This piece is the rear or front half of a joint between two 12 mm aluminium tubes on a drone. Datum: where the tubes' axes cross; mm.
- Boom: runs through along y, wall 0.3. It has upright 1.35 mm holes through both walls at y = -11, and an 8 mm side hole at the datum where cables turn into the arm. It must not rattle.
- Arm: wall 0.5; leaves toward -x, falling 14°. It starts 7.2 from the datum and has 4.2 mm holes, facing y, at 11.5 and 18.5.
- Mating half: lies at +y. It has two lugs with 1.35 mm holes along y, 17 down the arm, 8.7 above and below its axis. The halves must squeeze the arm.
- Load: 20 N upward on the boom 105 from the datum, which twists the joint about the arm.
- Outdoors, in view; 100,000 a year.

The shape follows two tubes at an odd angle and is wanted by the hundred thousand, so it is moulded, in ABS.

Round the boom I make a closed sleeve, 25 mm long, that slides on from the tube's end. Round the arm it is only half a sleeve, cut back 0.1 mm from the middle plane so that two lug screws can squeeze the tube. The lugs here have 1.9 mm clearance holes.

A moulded bore needs draft, and a drafted bore rattles. So most of the boom's seat is relief, and six short straight ribs at its mouth, 0.1 mm tight across the tube, do the gripping. An upright screw, sunk from below, crosses the boom at y = -11 and threads into the boss on top.

Twist is 20 N x 105 mm = 2.1 N m. This half has two 4 mm pegs in the arm's holes. With the other half's two, each takes 2,100 / (4 x 6) = 88 N, or 7 MPa in shear. The arm's 0.5 mm wall presses on them much harder: 88 / (4 x 0.5) = 44 MPa, about where ABS yields. So the pegs only just bear the 20 N, with nothing in reserve.

The model, in CadQuery:

```python
"""Tee plain half."""

import math
import cadquery as cq

ARM_RISE = 14
DRAFT = 1.0
LIGHT_DRAFT = 0.6
PILOT_D = 1.35
CLEAR_D = 1.9
HEAD_ROOM_D = 3.6
SUNK_BOSS_D = 5.5
TUBE_D = 12
TUBE_R = TUBE_D / 2
SLEEVE_R, BEAD_R, BEAD_W = 7.1, 7.7, 1.5
ARM_PEG_D = 4
PEG_H = 1.2
WIRE_HOLE_D = 8
CLAMP_GAP = 0.2  # between the halves of each tube clamp, so that its screws squeeze the tube
ARM_GAP = 7.2
ARM_TEE_PEGS = (11.5, 18.5)  # from the boom's axis
TEE_HALF, TEE_STEM = 25, 23
TEE_PIN_Y, TEE_PIN_TOP, TEE_PIN_SEAT = 11, 9.7, -8.3
TEE_LUG_AT, TEE_LUG_OFF, TEE_LUG_D, TEE_LUG_W = 17, 8.7, 4.2, 2.4
TEE_SEAT, TEE_PLAY, TEE_RIBS, TEE_RIB_D = 6, 0.2, 6, 1.8  # crush ribs grip the boom
PRESS = 0.095
LEAD_IN = 0.3
UP = (0, 0, 1)
DOWN = (0, 0, -1)
AFT = (0, 1, 0)
FORE = (0, -1, 0)


def tan(degrees):
    return math.tan(math.radians(degrees))


def polar(radius, degrees):
    return radius * math.cos(math.radians(degrees)), radius * math.sin(math.radians(degrees))


def pin(at, way, d, length, draft=0):
    """A round solid, d across at its root."""
    if draft:
        return cq.Solid.makeCone(d / 2, d / 2 - length * tan(draft), length, cq.Vector(at), cq.Vector(way))
    return cq.Solid.makeCylinder(d / 2, length, cq.Vector(at), cq.Vector(way))


def peg(at, d, length):
    """A peg that clocks a tube, with a lead-in at its tip."""
    return cq.Workplane("XZ", origin=at).circle(d / 2).extrude(length).faces("<Y").chamfer(LEAD_IN)


def on_stem(along, off=0, y=0):
    """A point of the tee: so far down its arm, and so far above the arm's axis."""
    turn = cq.Location((0, 0, 0), (0, 1, 0), -ARM_RISE)
    return (turn * cq.Location((-along, y, off))).toTuple()[0]


TEE_LUGS = [on_stem(TEE_LUG_AT, off) for off in (TEE_LUG_OFF, -TEE_LUG_OFF)]
STEM_WAY = on_stem(1)


def tee_room():
    """The seats of boom and arm, and the looms' way between them."""
    seat = (0, TEE_HALF - TEE_SEAT, 0)
    room = (
        cq.Workplane(obj=pin(seat, AFT, TUBE_D + TEE_PLAY, TEE_SEAT))
        .union(pin(seat, FORE, TUBE_D + TEE_PLAY, TEE_HALF - TEE_SEAT, -LIGHT_DRAFT))
    )
    for k in range(TEE_RIBS):
        x, z = polar((TUBE_D - PRESS - TEE_PLAY + TEE_RIB_D) / 2, (k + 0.5) * 360 / TEE_RIBS)
        rib = (x, TEE_HALF - TEE_SEAT, z)
        room = room.cut(pin(rib, AFT, TEE_RIB_D, TEE_SEAT)).cut(pin(rib, FORE, TEE_RIB_D, 1.5, 15))
    return (
        room.union(pin((0, 0, 0), AFT, TUBE_D - PRESS, TEE_HALF))
        .union(pin(on_stem(ARM_GAP), STEM_WAY, TUBE_D, TEE_STEM - ARM_GAP))
        .union(pin((0, 0, 0), STEM_WAY, WIRE_HOLE_D + 1, ARM_GAP))
    )


def tee_half():
    """The half at +Y: a sleeve round the boom, and half a sleeve round the arm."""
    arm = (
        cq.Workplane("XY")
        .polyline([
            (0, 0),
            (0, SLEEVE_R - 0.1),
            (BEAD_W + 0.6 - TEE_STEM, SLEEVE_R - 0.1),
            (BEAD_W - TEE_STEM, BEAD_R),
            (-TEE_STEM, BEAD_R),
            (-TEE_STEM, 0),
        ])
        .close()
        .revolve(360, (0, 0, 0), (1, 0, 0))
        .rotate((0, 0, 0), (0, 1, 0), -ARM_RISE)
        .cut(cq.Workplane("XZ").rect(100, 100).extrude(50))
    )
    boom = (
        cq.Workplane("XY")
        .polyline([
            (0, 0),
            (SLEEVE_R, 0),
            (SLEEVE_R, TEE_HALF - BEAD_W - 0.6),
            (BEAD_R, TEE_HALF - BEAD_W),
            (BEAD_R, TEE_HALF),
            (0, TEE_HALF),
        ])
        .close()
        .revolve(360, (0, 0, 0), (0, 1, 0))
    )
    tee = (
        arm.union(boom)
        .union(pin((0, TEE_PIN_Y, 0), UP, SUNK_BOSS_D + 0.3, TEE_PIN_TOP, DRAFT))
        .union(pin((0, TEE_PIN_Y, 0), DOWN, SUNK_BOSS_D + 0.3, TEE_PIN_TOP, DRAFT))
    )
    for lug, way in zip(TEE_LUGS, (1, -1)):
        r = TEE_LUG_D / 2
        web = (
            cq.Workplane("XZ", origin=lug)
            .polyline([(r, 0), (r + 0.2, -way * 4), (-r - 0.2, -way * 4), (-r, 0)])
            .close()
            .extrude(-TEE_LUG_W)
        )
        tee = (
            tee.union(web.union(pin(lug, AFT, TEE_LUG_D, TEE_LUG_W)))
            .cut(pin(lug, AFT, CLEAR_D, TEE_LUG_W))
        )
    tee = tee.cut(tee_room())
    for along in ARM_TEE_PEGS:
        tee = tee.union(peg(on_stem(along, y=TUBE_R + 0.3), ARM_PEG_D, PEG_H + 0.3))
    return (
        tee.cut(pin((0, TEE_PIN_Y, 0), UP, PILOT_D, TEE_PIN_TOP))
        .cut(pin((0, TEE_PIN_Y, 0), DOWN, CLEAR_D, TEE_PIN_TOP))
        .cut(pin((0, TEE_PIN_Y, TEE_PIN_SEAT), DOWN, HEAD_ROOM_D, TEE_PIN_TOP))
        .cut(cq.Workplane("XZ", origin=(0, CLAMP_GAP / 2, 0)).rect(100, 100).extrude(50))
    )


result = tee_half().mirror("XZ")
```
